This is the base on which a palletizing arm for 20 kg payload turns. It stands on a steel plate with four M12 threads on a 250 mm circle and two 8 mm dowels on a 268 mm circle, 10 mm proud and midway between bolts. On top it receives the first joint's fixed spigot, 196 mm across. Measured from the plate, the spigot starts at 102 mm, has eighteen radial M6 threads at 117 mm and, midway between two of them, a 4 mm key pin at 124 mm, 170° anticlockwise from the power socket. The joint's housing turns from 130 mm up. An 8 mm trim ring and a rubber band, both of about 209 mm bore, wrap the top below it. An M20 × 1.5 power socket with a 27 mm head enters from the side, 20° from one dowel, and its wires rise inside. Loads are 1.1 kNm tilting and 0.9 kNm turning. IP54; 500 a year.

The shape flares from a 212 mm joint to a 280 mm base and must be hollow for wires. Turning it from solid would waste most of the bar, so it is sand-cast in A356 with walls of about 9 mm. The sole is open and drafted, which also lets the wires be fitted from below. Upright walls would tear the sand, so the outer rim and the walls of the bolt recesses, up to 60 mm tall, have 1° of draft: the rim narrows upward, the recesses widen by up to 1 mm a side.

The top is bored to 196 mm, 26 mm deep, with eighteen countersunk holes and a slot for the key pin. The face ends at 128 mm, which leaves 2 mm for the turning seam. The outside there is turned to 209 mm for ring and band, and the short neck below them to 212 mm in the same setting, so it needs no draft.

The bolts sit in four V-shaped recesses on 20.5 mm thick seats, so a key reaches them from outside. With 20 kN each they hold 4 × 20 × 0.15 × 125 = 1500 Nm by friction, against 900. The dowel slots are 11 mm deep and open outward, so a cutter can run in from the edge. The power socket gets a spot face on the round wall.

Bare metal on the plate doesn't keep IP54: water would creep in under the rim and past the bolts. So the foot is set down on a 3 mm bead of neutral-cure silicone that runs round the sole's inner edge, inside bolts and dowels. Beside the dowels the sole leaves 5 mm for it; at the bolts it lies 15 mm inside their holes, which leaves the metal round them dry for the friction. Whoever lifts the foot later must lay a new bead. Two countersunk M10 screws that hold the plate down on its bracket have their heads inside the bead, and water could creep up past them from below, so the plate's designer is asked to have these heads set in sealant too.

The model, in build123d:

```python
"""Foot."""

import math
from dataclasses import dataclass
from functools import cache
from typing import NamedTuple
from build123d import *

SHOULDER_HEIGHT = 246
SLIP = 0.02  # on the radius
EDGE = 0.5  # lead-in chamfer
PITCH = {2.5: 0.45, 3: 0.5, 4: 0.7, 5: 0.8, 6: 1, 8: 1.25, 10: 1.5, 12: 1.75, 16: 2}
TAP_DRILL = {2.5: 2.05, 3: 2.5, 4: 3.3, 5: 4.2, 6: 5, 8: 6.8, 10: 8.5, 12: 10.2, 16: 14}
CLEARANCE = {2.5: 2.7, 3: 3.4, 4: 4.5, 5: 5.5, 6: 6.6, 8: 9, 10: 11, 12: 13.5}
SUNK_HEAD = 2.24  # ISO 10642, in diameters
HEAD_SINK = 0.3


class Screws(NamedTuple):
    d: float
    length: float
    count: int = 1
    radius: float = 0


@dataclass(frozen=True)
class Family:
    """The hollow shaft and what sits round and in it. Sizes across are radii."""
    name: str
    bearing: int
    journal: float
    bearing_seat: float
    seal_seat: float
    shaft_end: float
    shaft_bore: float
    tube: float
    tube_bore: float
    tail_bearing: int
    tail: float
    tail_seat: float
    tail_width: float
    brake: float
    brake_width: float
    brake_screws: Screws
    motor_disc: float
    output_disc: float


@dataclass(frozen=True)
class DriveBoard:
    """A drive board and the places of its sockets. Sizes across are radii."""
    name: str
    radius: float
    posts: float
    hole: float
    bundle: float
    turn: float  # in its housing
    notch: tuple  # where it begins, its width, how many
    shaft: tuple
    branch: tuple
    motor: tuple
    thermistor: tuple
    brake: tuple
    encoder: tuple
    sensor: tuple


@dataclass(frozen=True)
class Size:
    """One size of joint. Sizes across are radii; levels count from the housing's mouth toward its cap."""
    name: str
    family: Family
    board: DriveBoard
    radius: float
    wall: float
    mouth: float  # from the crossing of barrel and branch
    neck: float  # from that crossing to the face of the branch's collar
    spigot: float
    socket: float
    spigot_wall: float
    collar_screws: Screws
    gear: int
    ratio: int
    cup: float
    pitch_radius: float
    boss: float
    boss_bore: float
    spline: float
    spline_width: float
    spline_screws: Screws
    ring_bore: float
    race: float
    gear_radius: float
    ring_level: float
    ring_width: float
    ring_pilot: float
    gear_screws: Screws
    output_screws: Screws
    head_room: float  # depth of the counterbores in circular spline and outer ring
    hub: float
    hub_screws: Screws
    dowels: Screws
    spoke: float
    slit: float
    ledge_bore: float
    ledge: float
    stator: float
    stator_length: float
    stack: float
    rotor: float
    rotor_seat: float
    case: float
    case_screws: Screws
    leads: tuple  # radius, angle, hole
    standoff: float
    post_radius: float
    post_length: float
    post_angles: tuple

    band = property(lambda s: s.neck - s.radius * KNUCKLE_END / 100)
    screw_row = property(lambda s: s.band // 2)
    band_seat = property(lambda s: s.radius - BAND_WALL)
    sensor_length = property(lambda s: s.socket + GAP)
    rim = property(lambda s: s.ring_bore - SENSOR_PILOT[0])
    boss_level = property(lambda s: SENSOR_WEB + OUTPUT_WIDTH - s.sensor_length)
    gear_length = property(lambda s: s.boss_level + s.cup)
    spline_level = property(lambda s: s.gear_length - s.spline_width)
    ring_back = property(lambda s: s.ring_level + s.ring_width)
    ledge_level = property(lambda s: s.gear_length + FLANGE_PLATE)
    case_level = property(lambda s: s.gear_length + FLANGE_STEP)
    stator_level = property(lambda s: s.gear_length + FLANGE_PILOT + END_ROOM)
    floor_level = property(lambda s: s.stator_level + s.stator_length + END_ROOM)
    back_level = property(lambda s: s.floor_level + CASE_FLOOR)
    rear_level = property(lambda s: s.back_level - BEARING_WIDTH)
    disc_level = property(lambda s: s.back_level + s.family.brake_width)
    tail_level = property(lambda s: s.disc_level + DISC_HUB - s.family.tail_width)
    board_level = property(lambda s: s.back_level + s.standoff)
    end_turn = property(lambda s: (s.stator_length - s.stack) / 2)


SHOULDERS = Family(
    "Shoulder", bearing=6810, journal=25, bearing_seat=32.5, seal_seat=29, shaft_end=24, shaft_bore=20.5, tube=18.5, tube_bore=15.5,
    tail_bearing=6707, tail=17.5, tail_seat=22, tail_width=5, brake=42, brake_width=16, brake_screws=Screws(3, 30, 3, 38), motor_disc=34, output_disc=26)
ARM_BOARD = DriveBoard(
    "Arm", radius=58, posts=51, hole=11, bundle=3.5, turn=90, notch=(36, 48, 1),
    shaft=(24, 3), branch=(3, -45), motor=(-33.5, 25), thermistor=(-15, 31.5), brake=(37, 32), encoder=(21, 31), sensor=(24, -33))
LARGE = Size(
    "Large", SHOULDERS, ARM_BOARD, radius=106, wall=6, mouth=116, neck=134, spigot=98, socket=26, spigot_wall=16, collar_screws=Screws(6, 16, 18),
    gear=45, ratio=160, cup=58.5, pitch_radius=57, boss=40, boss_bore=22, spline=77.5, spline_width=19, spline_screws=Screws(6, 25, 16, 70),
    ring_bore=60, race=77.5, gear_radius=96, ring_level=1, ring_width=25, ring_pilot=82,
    gear_screws=Screws(6, 55, 16, 89), output_screws=Screws(6, 35, 16, 65.5), head_room=6.5,
    hub=40, hub_screws=Screws(10, 25, 8, 30), dowels=Screws(8, 20, 4, 34), spoke=32, slit=5, ledge_bore=82, ledge=14,
    stator=57.5, stator_length=40, stack=26, rotor=35, rotor_seat=28.5, case=65.5, case_screws=Screws(4, 12, 4, 61.5),
    leads=(50, 202, 11), standoff=71.5, post_radius=87, post_length=70, post_angles=(90, 180, 270))
KNUCKLE_END = 105
SPOT_FACE = 1.5
GAP = 2  # between a collar and the housing that turns on it
BAND_WALL = 1.5
SHOULDER = 4  # width of the step at the bottom of a socket
KEY_PIN = Screws(4, 10)
KEY_ANGLE = 180
KEY_LEVEL = 4
SENSOR_WEB, SENSOR_PILOT = 10, (1.5, 3)  # the pilot in the roller ring: wall, length
OUTPUT_WIDTH = 5
FLANGE_PLATE = 4
FLANGE_STEP = 9
FLANGE_PILOT = 11
BEARING_WIDTH = 7
END_ROOM, CASE_FLOOR = 1, 10
DISC_HUB = 3
FOOT_RADIUS, FOOT_RIM, FOOT_CONE, FOOT_WALL, FOOT_BLEND = 140, 38, 76, 9, 25
FOOT_HEIGHT = SHOULDER_HEIGHT - LARGE.mouth - GAP
FOOT_SCREWS = Screws(12, 35, 4, 125)
FOOT_SEAT = 20.5
RECESS_CENTRE, RECESS_RADIUS, RECESS_ANGLE = 118, 10.5, 28
FOOT_DRAFT = 1  # degrees, on the outer rim and the walls of the recesses
DOWEL = 8
DOWEL_RADIUS = 134
DOWEL_SLOT = 11
PALE_RING = 8
FOOT_CLOCK = 60  # turns the key pin's slot and the collar's screw holes about z
SOCKET_Z = 19
SOCKET_ANGLE = 70
SOCKET_THREAD = (20, 1.5)
SOCKET_HEAD = 27


def sin(angle):
    return math.sin(math.radians(angle))


def cos(angle):
    return math.cos(math.radians(angle))


ON_BASE = (Align.CENTER, Align.CENTER, Align.MIN)
UNDER = (Align.CENTER, Align.CENTER, Align.MAX)
FLIP = Rot(180, 0, 0)


class Holes(NamedTuple):
    """Like holes. Each place lies at a mouth, with its z out of the metal."""
    name: str
    places: list
    d: float
    depth: float
    through: bool = True
    tap: float = 0
    tap_depth: float = 0
    pitch: float = 0
    counterbore: tuple = ()
    countersink: float = 0
    reamed: bool = False


def tapped(name, places, d, depth, through=False, pitch=0):
    core, pitch = (d - pitch, pitch) if pitch else (TAP_DRILL[d], PITCH[d])
    return Holes(name, places, core, depth if through else depth + 2 * pitch, through, d, depth, pitch)


def spot_faced(row, head):
    return row._replace(counterbore=(head + 1, SPOT_FACE))


def countersunk(name, places, d, depth):
    return Holes(name, places, CLEARANCE[d], depth, countersink=SUNK_HEAD * d + 2 * HEAD_SINK)


def circle_of(screws, z=0, down=False, start=None):
    """Places on a bolt circle, half a pitch off the x axis unless start says otherwise."""
    start = 180 / screws.count if start is None else start
    return at_angles(screws.radius, [start + 360 * k / screws.count for k in range(screws.count)], z, down)


def at_angles(radius, angles, z=0, down=False):
    return [Pos(radius * cos(a), radius * sin(a), z) * (FLIP if down else Pos()) for a in angles]


def radial(radius, angles, z):
    return [Rot(0, 0, a) * Pos(radius, 0, z) * Rot(0, 90, 0) for a in angles]


def collar_row(s, radius, collar=Pos()):
    """The radial screws of a collar whose face lies at that place, with z out of its socket."""
    count = s.collar_screws.count
    return [collar * p for p in radial(radius, [360 * (k + 0.5) / count for k in range(count)], -s.screw_row)]


def outline(points, plane=Plane.XY):
    """A sketch through (x, y), (x, y, chamfer) or (x, y, 0, fillet)."""
    with BuildSketch(plane) as sketch:
        with BuildLine():
            Polyline(*[p[:2] for p in points], close=True)
        make_face()
        for p in points:
            if len(p) > 2:
                corner = sketch.vertices().sort_by_distance((*p[:2], 0))[0]
                fillet(corner, p[3]) if len(p) > 3 else chamfer(corner, p[2])
    return sketch.sketch


def turn(points, mode=Mode.ADD):
    """Revolves a profile of (radius, z) about z."""
    return revolve(outline(points, Plane.XZ), Axis.Z, mode=mode)


def drill(rows):
    """Cuts rows of holes; a blind one ends in the drill's point."""
    for row in rows:
        r, mouth = row.d / 2, (row.tap or row.d) / 2
        if row.counterbore:
            wide, deep = row.counterbore
            side = [(wide / 2, EDGE), (wide / 2, -deep), (mouth, -deep)]
        elif row.countersink:
            side = [(row.countersink / 2 + EDGE, EDGE), (mouth, mouth - row.countersink / 2)]
        else:
            side = [(mouth, EDGE)]
        if row.through:
            side += [(mouth, -row.depth - EDGE), (0, -row.depth - EDGE)]
        else:
            side += [(mouth, -row.tap_depth), (r, -row.tap_depth)] if row.tap else []
            side += [(r, -row.depth), (0, -row.depth - (0.5 if row.reamed else 0.6) * r)]
        bit = turn([(0, EDGE), *side], Mode.PRIVATE)
        with Locations(*row.places):
            add(bit, mode=Mode.SUBTRACT)


@cache
def key_slot(s):
    with BuildPart() as slot:
        with Locations(Rot(0, 0, KEY_ANGLE) * Pos(s.spigot, 0, EDGE)):
            Box(2 * (s.radius - s.spigot), KEY_PIN.d + 2 * SLIP, KEY_LEVEL + KEY_PIN.d / 2 + 2 * EDGE, align=UNDER)
    return slot.part


def collar_holes(s, collar):
    return countersunk("collar screws", collar_row(s, s.band_seat, collar), s.collar_screws.d, s.band_seat - s.spigot)


FOOT_COLLAR = Pos(0, 0, FOOT_HEIGHT) * Rot(0, 0, FOOT_CLOCK)


def foot_outside():
    seat = FOOT_HEIGHT - LARGE.band - PALE_RING
    rim = FOOT_RADIUS - FOOT_RIM * sin(FOOT_DRAFT) / cos(FOOT_DRAFT)
    return [(FOOT_RADIUS, 0, 2 * EDGE), (rim, FOOT_RIM, 0, FOOT_BLEND), (LARGE.radius, FOOT_CONE, 0, FOOT_BLEND), (LARGE.radius, seat),
            (LARGE.band_seat, seat), (LARGE.band_seat, FOOT_HEIGHT, EDGE)]


@cache
def foot_room():
    """The drafted hollow under the foot, less four bosses for its bolts and two for its dowels."""
    top, passage = FOOT_HEIGHT - LARGE.socket, LARGE.spigot - SHOULDER
    with BuildPart() as room:
        turn([(0, -5), (FOOT_RADIUS - FOOT_WALL + 1, -5), (FOOT_RADIUS - FOOT_WALL - 0.5, FOOT_RIM - 4, 0, FOOT_BLEND - FOOT_WALL),
              (passage + 2, FOOT_CONE - 3, 0, FOOT_BLEND), (passage - 1, FOOT_HEIGHT + 5), (0, FOOT_HEIGHT + 5)])
        for angle in range(45, 360, 90):
            boss = Rot(0, 0, angle) * Pos(0, 0, -6) * foot_recess(FOOT_WALL - 2, FOOT_RADIUS)
            extrude(boss, top, dir=(0, 0, 1), taper=-5, mode=Mode.SUBTRACT)
        with Locations(*at_angles(DOWEL_RADIUS, (90, 270), -6)):
            Cone(DOWEL + 1, DOWEL + 4, FOOT_CONE, align=ON_BASE, mode=Mode.SUBTRACT)
    return room.part


def foot_recess(more=0, reach=FOOT_RADIUS + 30):
    """The V in which one bolt sits."""
    apex = RECESS_CENTRE - (RECESS_RADIUS + more) / sin(RECESS_ANGLE)
    half = (reach - apex) * sin(RECESS_ANGLE) / cos(RECESS_ANGLE)
    return outline([(apex, 0, 0, RECESS_RADIUS + more), (reach, -half), (reach, half)])


def foot_holes():
    return [Holes("foot bolts", circle_of(FOOT_SCREWS, FOOT_SEAT), CLEARANCE[FOOT_SCREWS.d], FOOT_SEAT),
            spot_faced(tapped("connector", radial(FOOT_RADIUS, [SOCKET_ANGLE], SOCKET_Z), SOCKET_THREAD[0], 2 * FOOT_WALL, True, SOCKET_THREAD[1]), SOCKET_HEAD),
            collar_holes(LARGE, FOOT_COLLAR)]


@cache
def foot_blank():
    floor = FOOT_HEIGHT - LARGE.socket
    with BuildPart() as blank:
        turn([(0, 0), *foot_outside(), (LARGE.spigot, FOOT_HEIGHT, EDGE), (LARGE.spigot, floor), (0, floor)])
    return blank.part


@cache
def make_foot():
    """Its sole is set down on a bead of sealant along the inner edge, inside bolts and dowels."""
    with BuildPart() as foot:
        add(foot_blank())
        add(foot_room(), mode=Mode.SUBTRACT)
        with BuildSketch(Plane.XY.offset(FOOT_SEAT)):
            with PolarLocations(0, FOOT_SCREWS.count, 45):
                add(foot_recess())
        extrude(amount=FOOT_HEIGHT, taper=-FOOT_DRAFT, mode=Mode.SUBTRACT)
        with BuildSketch():
            with PolarLocations(DOWEL_RADIUS + DOWEL, 2, 90):
                SlotCenterToCenter(2 * DOWEL, DOWEL + 2 * SLIP)
        extrude(amount=DOWEL_SLOT, mode=Mode.SUBTRACT)
        with Locations(FOOT_COLLAR):
            add(key_slot(LARGE), mode=Mode.SUBTRACT)
        drill(foot_holes())
    return foot.part


result = make_foot()
```
